- Passes 17 W from a lamp's circuit board into a metal heat sink, and insulates the board's bare copper vias from it.
- Datum: the lamp's axis.
- Board: a flat disc 50 mm across, pressed on by four M2 screws at radius 22, at 0°, 90°, 180° and 270°.
- Sink: a milled flat, 62.7 mm across, with four screw wells, 4.6 mm wide, at radius 27.5 on the diagonals. These wells must stay open.
- Cables pass through a 9.5 mm hole in the centre of both.
- The sink runs at about 72 °C.
- The lamp is opened for repair now and then.
- 3,000 a year.

Paste would conduct, but it does not insulate reliably and is messy to renew. A ceramic-filled silicone sheet on glass cloth does both jobs and lifts off in one piece. At 0.3 mm and 3 W/mK, over about 1,860 mm², it costs 17 × 0.0003 / (3 × 0.00186) = 0.9 K, so a thinner and more fragile sheet would gain less than 1 K.

The outline is a 50 mm square with R20 corners, turned by 45°. Its flats lie at radius 25, just inside the wells, which begin at 25.2. Its corners reach radius 27 at the lamp's screws, so the whole disc is covered and the screw holes have 3.5 mm of sheet outside them. A plain disc of that radius would run over the wells.

Holes of 3.2 mm clear the M2 screws. One stroke of a steel-rule die cuts outline and holes.

The model, in FreeCAD:

```python
"""Thermal foil. It carries the lamp board's heat into the sink and keeps its vias off the metal"""

import math
import FreeCAD as App
import Part
from FreeCAD import Vector

LAMP_SCREW_R = 22
LAMP_WAY = 9.5
LAMP_D, FOIL_T, FOIL_R, FOIL_HOLE = 50, 0.3, 20, 3.2


def polar(r, angle):
    return r * math.cos(math.radians(angle)), r * math.sin(math.radians(angle))


LAMP_SCREWS = [polar(LAMP_SCREW_R, 90 * k) for k in range(4)]

foil = Part.makeBox(LAMP_D, LAMP_D, FOIL_T, Vector(-LAMP_D / 2, -LAMP_D / 2, 0))
corners = [e for e in foil.Edges if abs(e.CenterOfMass.z - FOIL_T / 2) < 1e-6]
foil = foil.makeFillet(FOIL_R, corners)
foil = foil.rotated(Vector(0, 0, 0), Vector(0, 0, 1), 45)

holes = [Part.makeCylinder(LAMP_WAY / 2, FOIL_T + 2, Vector(0, 0, -1))]
for x, y in LAMP_SCREWS:
    holes.append(Part.makeCylinder(FOIL_HOLE / 2, FOIL_T + 2, Vector(x, y, -1)))
foil = foil.cut(holes)

result = foil
Part.show(result)
```
